Half of the case for a side brush's worm drive in a floor robot. The drive is used on both sides of the robot, one of them turned over, so this half may lie above or below. Datum: brush axis on the split plane; z into this half, in mm.

- Guide a journal up to z 9.2 at 175 rpm. It is 7 mm across at the wheel and narrows outward by 0.6° a side, to 6.84. Where this half lies below, the journal runs on to z 9.5 and a 5 mm hexagon beyond it carries the brush, so the way out must stay open. The worm wheel on the journal is 21 across, with its face at z 1.5; tooth force at stall is 6 N.
- House a worm 6 across, centred at (0, 12.5), its axis along x.
- Hold half of a motor: 20.1 round with flats 15.1 apart, 25 long, front face at x 12.5, front boss 6.15, rear boss 10 across and 2 long; its tags reach z 8.8 at x 36.
- Clamp at (−12, 10.5), (4, 22) and (24, −4) with 2.6 screws, seat faces at z 2.
- Meet the other half's 1.9 pegs at (−4, 19.3) and (17, −4).
- Keep below z 9.5.
- 400,000 a year, in hair and dust.

Worm and wheel must keep their distance, so one moulding holds both the motor and the journal. In acetal the journal runs straight in the plastic, with no bush.

The sleeve round it is 7.45 mm long with about 0.25 mm of play. A brush that is knocked sideways tilts little in it. The sleeve's inner end lies 0.2 mm off the wheel and serves as its thrust face.

The motor's cradle has 0.1 mm of play on each side, and the flats keep the can from turning. A window at the rear frees the tags. The rooms for worm and wheel are only 3.5 mm deep, so just the motor and the sleeve stand tall, at 9.15 mm.

A 2 mm flange joins these rooms and carries the three screw holes. Since its seat is as far from the split as the brief asks, it can lie on the bosses or under the screw heads. Two 2 mm holes over the pegs line up the halves.

The part in CadQuery (millimetres):

```python
"""Brush cap."""

import math

import cadquery as cq

WALL = 2
DRAFT, SHUT_OFF = 0.6, 3  # of walls, and of edges along which the halves of a mould shut on each other
CORNER = 0.8
CLEAR_D = 3
MOTOR_L = 25
MOTOR_D = 20.1
MOTOR_FLATS = 15.1
MOTOR_BOSS = 6.15
TAG_WINDOW = 11
MODULE = 0.5
WORM_PITCH_D = 5
WORM_AT = 12.5
CASE_WALL = 1.5
CRADLE_DEPTH = MOTOR_FLATS / 2 + 0.1
CASE_DEPTH = CRADLE_DEPTH + CASE_WALL
GEAR_W = 3
BRUSH_TEETH = 40
JOURNAL_D = 7
BRUSH_WORM_Y = (MODULE * BRUSH_TEETH + WORM_PITCH_D) / 2
BRUSH_EARS, BRUSH_PEGS, DRUM_DEPTH = ((-12, 10.5), (4, 22), (24, -4)), ((-4, 19.3), (17, -4)), 5


def outline(*corners):
    """A polygon; a corner with a third number is rounded to that radius."""
    points = [corner[:2] for corner in corners]
    sketch = cq.Sketch().polygon(points + points[:1])
    for corner in corners:
        if len(corner) > 2:
            nearest = cq.selectors.NearestToPointSelector((*corner[:2], 0))
            sketch = sketch.vertices(nearest).fillet(corner[2]).reset()
    return sketch


def disc(diameter, z0, z1, draft=DRAFT):
    """A round block from z0 to z1, which narrows toward z1 by the draft."""
    return cq.Workplane("XY", origin=(0, 0, z0)).circle(diameter / 2).extrude(z1 - z0, taper=draft)


def block(x, y, length, width, radius, height):
    """A block with rounded corners, which narrows upward by the draft."""
    sketch = cq.Sketch().rect(length, width).vertices().fillet(radius).reset()
    return cq.Workplane("XY", origin=(x, y, 0)).placeSketch(sketch).extrude(height, taper=DRAFT)


def holes(points, diameter, depth):
    return cq.Workplane("XY").pushPoints(points).circle(diameter / 2).extrude(depth)


def level(part, z):
    """The edges that lie at the height z."""
    return part.edges().filter(lambda edge: all(abs(edge.positionAt(along).z - z) < 0.001 for along in (0, 0.5, 1)))


def tag_window(x, y):
    """The window for the solder tags, the leads and the rear boss of a motor whose face is at x; it also vents the can."""
    height = CASE_DEPTH + 0.1
    spread = 2 * height * math.tan(math.radians(SHUT_OFF))
    return (
        cq.Workplane("XY", origin=(x + MOTOR_L + 0.5, y, 0))
        .rect(9 + spread, TAG_WINDOW + spread)
        .extrude(height, taper=SHUT_OFF)
    )


def motor_cradle(x, y):
    """The room for one half of a motor whose face is at x, with 0.1 of play on each side."""
    can = block(x + MOTOR_L / 2, y, MOTOR_L + 0.2, MOTOR_D + 0.2, 1, CRADLE_DEPTH).faces(">Z").edges().fillet(CORNER)
    boss = cq.Workplane("YZ", origin=(x - 2, y, 0)).circle((MOTOR_BOSS + 0.1) / 2).extrude(3)
    return can.union(boss)


y, inside = BRUSH_WORM_Y, DRUM_DEPTH - CASE_WALL

plate = outline(
    (-15.3, 6, 2), (-15.3, 15, 3), (1.5, 25.5, 3), (12, 25.5, 1), (12, 3),
    (27.5, 3), (27.5, -7.5, 3), (8, -7.5), (0, 0),
)
half = (
    cq.Workplane("XY")
    .placeSketch(plate)
    .extrude(WALL, taper=DRAFT)
    .union(disc(25, 0, DRUM_DEPTH))
    .union(block(3, y, 18, 10, 2, DRUM_DEPTH))
    .union(
        block(
            WORM_AT + MOTOR_L / 2, y,
            MOTOR_L + 0.2 + 2 * CASE_WALL, MOTOR_D + 0.2 + 2 * CASE_WALL, 1.5, CASE_DEPTH,
        )
    )
    .cut(disc(22, 0, inside))
    .cut(block(3.2, y, 15.4, 7, 1, inside))
    .union(disc(JOURNAL_D + 3.4, GEAR_W / 2 + 0.2, DRUM_DEPTH, draft=0))
    .union(disc(JOURNAL_D + 3.4, DRUM_DEPTH, CASE_DEPTH))
)
half = level(half, inside).fillet(CORNER)
half = (
    half.cut(motor_cradle(WORM_AT, y))
    .cut(tag_window(WORM_AT, y))
    .cut(disc(JOURNAL_D + 0.25, 1, CASE_DEPTH))
    .cut(holes(BRUSH_EARS, CLEAR_D, WALL))
    .cut(holes(BRUSH_PEGS, 2, WALL))
)

result = half
```
